Technicians plug a charger and data leads into the back of a hospital robot, and wake it there with a key. The steel shell has a 112 x 54 mm opening with four M3 nuts round it on 124 x 56 mm; from its centre, a 22 mm charge inlet with a 44 x 26 mm flange sits 9 mm up, a 22 mm key switch with a 28 mm head 39 mm to its right, and three snap-in data sockets (16 x 8 mm body, barbs made for a 2 mm sheet) 16 mm down on a 36 mm pitch. A raised trim frame, open over 114 x 52 mm, goes on top under the same screws, and 12 sets are built a year.

The snap-in sockets set the thickness: their barbs grip behind 2 mm. In 5052 aluminium that is also stiff enough for a plug to be pushed in across a 112 mm opening. A flat plate needs only the laser, then tumbling to take off the burrs and powder coat.

I make it 138 x 70 mm with 6 mm corners, which leaves 7 mm from each screw's centre to the edges and covers the opening all round. The two round holes are 22.3 mm, the usual fit for 22 mm panel devices. The socket holes are 0.2 mm over size, so that the bodies still enter after coating.

As a separate plate, it can be wired on the bench and fitted from outside with four screws. A damaged socket then doesn't mean work on the painted shell.

The model, in CadQuery:

```python
"""Connector panel."""

import cadquery as cq

PANEL = (138, 70)
PANEL_HOLES = (124, 56)
PANEL_R = 6
PLATE_T = 2  # the barbs of the data sockets grip behind this
INLET_AT, KEY_AT, SOCKET_PITCH, SOCKET_Y, SOCKET_HOLE = (0, 9), (39, 9), 36, -16, (16, 8)
BUTTON_HOLE = 22.3
CLEAR = {3: 3.4, 4: 4.5, 5: 5.5, 6: 6.6}


def corners(width, height):
    return [(x * width / 2, y * height / 2) for y in (-1, 1) for x in (-1, 1)]


DATA_AT = [(k * SOCKET_PITCH, SOCKET_Y) for k in (-1, 0, 1)]

panel = (
    cq.Workplane("XY")
    .rect(*PANEL)
    .extrude(PLATE_T)
    .edges("|Z")
    .fillet(PANEL_R)
)
panel = (
    panel.cut(
        cq.Workplane("XY")
        .pushPoints([INLET_AT, KEY_AT])
        .circle(BUTTON_HOLE / 2)
        .extrude(PLATE_T)
    )
    .cut(
        cq.Workplane("XY")
        .pushPoints(DATA_AT)
        .rect(SOCKET_HOLE[0] + 0.2, SOCKET_HOLE[1] + 0.2)
        .extrude(PLATE_T)
    )
    .cut(
        cq.Workplane("XY")
        .pushPoints(corners(*PANEL_HOLES))
        .circle(CLEAR[3] / 2)
        .extrude(PLATE_T)
    )
)

result = panel
```
